Two circuit boards of a stabilised camera, about 35 g together and loaded with up to 3 g, ride on a beam 28 mm wide whose lengthwise slot, 4.5 mm wide and 8 mm ahead of the centreline, lets this part slide sideways for balance and be locked by an M4 screw from below, through 2.5 mm of beam. From the beam's top on its centreline under the lens (x right as seen from the front, y aft, z up), the camera board's back is at y = 2 mm with M3 holes at x = ±16 and z = 30.5 and 50, and the video board's front is at y = 16 with M4 holes on a 52 mm square centred on x = -3, z = 39.5. A thermal camera stands on the same beam to the left, from y = 0 to 13 and out to x = -31; its lower corner is bevelled from x = -31, z = 18.5 to x = -40, z = 10.5, and it can be set up to 2 mm higher or lower. Parts stand on the back of the camera board round the lens axis, at z = 39.5; 40 are needed a year.

The boards weigh little, about 1 N at 3 g, so the part needs position and stiffness more than strength.

One upright 3 mm plate stands between the two boards. Four 6 mm posts, 3 mm long, carry the camera in front, and four 9 mm bosses reach back to the video board. A 20 mm hole behind the lens clears the parts on the camera board. Two ribs spread from the foot over the plate. The lower left boss passes 0.6 mm from the thermal camera's bevel, and is hit if that camera is set more than 0.75 mm lower; the two must first be slid 2 mm apart on the beam.

The foot is 28 mm wide. A lip hooks over the beam's front edge, and a tongue 4.3 mm wide and 20 mm long runs in the slot, so the lens stays square to the beam while the part slides. The M4 nut is sunk in a hexagon pocket and can't turn, so the screw is tightened from below with the boards fitted.

It is PA12, printed from powder on its side, so that the ribs at the foot lie in the layers.

CAD program (FreeCAD, mm):

```python
"""Camera carrier. Carries the board camera on four posts in front, and the video board on four bosses behind.
The brief's datum lies at (53, 2, -39.5) here; the axes point the same way."""

import math

import FreeCAD as App
import Part
from FreeCAD import Vector

HOLE = {2: 2.4, 2.5: 2.9, 3: 3.4, 4: 4.5}  # clearance holes by thread
NUTS = {2.5: (5, 2), 3: (5.5, 2.4), 4: (7, 3.2)}  # across flats, height
PLAY = 0.3  # between the lip and the beam's front edge
KEY_PLAY = 0.1
CRADLE_W = 28
BEAM_TOP = -33
SLOT_Y = -8
SLOT_SKIN = 2.5
CAMERAS = Vector(5, -2, 6.5)
SHOE_T, SHOE_LIP, RIB_T = 3, (2.5, 3), 2
SHOE_FLOOR, SHOE_BOSS_D, TONGUE_L = 2, 12, 20
THERMAL_Y = 2
THERMAL_BOTTOM = -29
CARRIER_X, CARRIER_Y, CARRIER_T, CARRIER_BOLTS, CARRIER_BOSS_D, CARRIER_SHOE = 50, 7, 3, 52, 9, 28
LENS_X = 53
CAMERA_BOTTOM = -12.5
CAMERA_POST = 3
CAMERA_BOLTS = [(x, z) for x in (-16, 16) for z in (-9, 10.5)]
VIDEO_Y = 18


def prism(points, path):
    """A closed polygon, extruded along path."""
    return Part.Face(Part.makePolygon(points + points[:1])).extrude(path)


def slot(start, end, width, path):
    """A slot between two arc centres, extruded along path."""
    along = (end - start).normalize() * (width / 2)
    across = along.cross(path).normalize() * (width / 2)
    outline = [
        Part.LineSegment(start + across, end + across),
        Part.Arc(end + across, end + along, end - across),
        Part.LineSegment(end - across, start - across),
        Part.Arc(start - across, start - along, start + across),
    ]
    return Part.Face(Part.Wire([g.toShape() for g in outline])).extrude(path)


def rod(x, z, radius, y, length):
    """A cylinder along +y that starts at y."""
    return Part.makeCylinder(radius, length, Vector(x, y, z), Vector(0, 1, 0))


CARRIER_PLACES = [(CARRIER_X + x * CARRIER_BOLTS / 2, z * CARRIER_BOLTS / 2) for x in (-1, 1) for z in (-1, 1)]
SHOE_Y, SHOE_Z = -CAMERAS.y, BEAM_TOP - CAMERAS.z  # the middle of the beam's top
SHOE_TOP = SHOE_Z + SHOE_T


def shoe(x, width, back, rib_top):
    """The foot: a lip round the beam, a tongue in its slot, two ribs and a sunk nut. The screw comes from under the beam."""
    front = SHOE_Y - CRADLE_W / 2 - PLAY
    nose, screw = front - SHOE_LIP[0], Vector(x, SHOE_Y + SLOT_Y, SHOE_Z)
    section = [(nose, SHOE_TOP), (nose, SHOE_Z - SHOE_LIP[1]), (front, SHOE_Z - SHOE_LIP[1]), (front, SHOE_Z), (back, SHOE_Z), (back, SHOE_TOP)]
    part = prism([Vector(x - width / 2, y, z) for y, z in section], Vector(width, 0, 0))
    corner = Vector(x, nose, SHOE_TOP)
    part = part.makeFillet(SHOE_LIP[0], [e for e in part.Edges if e.CenterOfMass.distanceToPoint(corner) < 0.001])

    rib = [(front + 1, SHOE_TOP), (back, SHOE_TOP), (back, rib_top), (THERMAL_Y, rib_top)]
    for side in (-1, 1):
        left = x + side * (width - RIB_T) / 2 - RIB_T / 2
        part = part.fuse(prism([Vector(left, y, z) for y, z in rib], Vector(RIB_T, 0, 0)))
    part = part.removeSplitter()

    tongue_w, tongue_h = HOLE[4] - 2 * KEY_PLAY, SLOT_SKIN - 0.5
    reach = Vector((TONGUE_L - tongue_w) / 2, 0, 0)
    tongue = slot(screw - reach, screw + reach, tongue_w, Vector(0, 0, -tongue_h))
    gap = Part.makeBox(HOLE[4] + 1, HOLE[4], tongue_h, screw - Vector((HOLE[4] + 1) / 2, HOLE[4] / 2, tongue_h))
    part = part.fuse(tongue.cut(gap)).removeSplitter()

    boss_h = SHOE_FLOOR + NUTS[4][1]
    part = part.fuse(Part.makeCylinder(SHOE_BOSS_D / 2, boss_h, screw)).removeSplitter()
    part = part.cut(Part.makeCylinder(HOLE[4] / 2, boss_h, screw))

    nut_r = (NUTS[4][0] + KEY_PLAY) / 2 / math.cos(math.radians(30))
    corners = [screw + Vector(nut_r * math.cos(math.radians(a)), nut_r * math.sin(math.radians(a)), SHOE_FLOOR) for a in range(0, 360, 60)]
    return part.cut(prism(corners, Vector(0, 0, NUTS[4][1])))


half, edge = CARRIER_BOLTS / 2, (CARRIER_BOLTS + CARRIER_BOSS_D) / 2
carrier = shoe(LENS_X - 1, CARRIER_SHOE, SHOE_Y + CRADLE_W / 2, THERMAL_BOTTOM)

outline = [(-half, -edge), (half, -edge), (edge, -half), (edge, half), (half - 4, half), (half - 4, 18), (-11, 18), (-half + 3, half + 3),
           (-half - 2, half - 3), (-17, 10), (-17, -3), (-half, -12)]
plate = prism([Vector(CARRIER_X + x, CARRIER_Y, z) for x, z in outline], Vector(0, CARRIER_T, 0))
foot = Part.makeBox(CARRIER_SHOE, CARRIER_T, -half - SHOE_TOP, Vector(LENS_X - 1 - CARRIER_SHOE / 2, CARRIER_Y, SHOE_TOP))
plate = plate.fuse(foot).removeSplitter()
plate = plate.cut(rod(LENS_X, 0, 10, CARRIER_Y, CARRIER_T))  # behind the camera's board
carrier = carrier.fuse(plate).removeSplitter()

for side in (-1, 1):  # two ribs spread from the shoe
    root = Vector(LENS_X - 1 + side * (CARRIER_SHOE - RIB_T) / 2, CARRIER_Y, THERMAL_BOTTOM)
    tip = Vector(CARRIER_X + side * (half - 2), CARRIER_Y, CAMERA_BOTTOM - 3)
    carrier = carrier.fuse(slot(root, tip, RIB_T, Vector(0, -RIB_T / 2, 0)))
carrier = carrier.removeSplitter()

for x, z in CARRIER_PLACES:
    carrier = carrier.fuse(rod(x, z, CARRIER_BOSS_D / 2, CARRIER_Y, VIDEO_Y - CARRIER_Y))
for x, z in CAMERA_BOLTS:
    carrier = carrier.fuse(rod(LENS_X + x, z, 3, CARRIER_Y - CAMERA_POST, CAMERA_POST))
carrier = carrier.removeSplitter()

for x, z in CARRIER_PLACES:
    carrier = carrier.cut(rod(x, z, HOLE[4] / 2, 0, VIDEO_Y))
for x, z in CAMERA_BOLTS:
    carrier = carrier.cut(rod(LENS_X + x, z, HOLE[3] / 2, 0, VIDEO_Y))

result = carrier.removeSplitter()
Part.show(result)
```
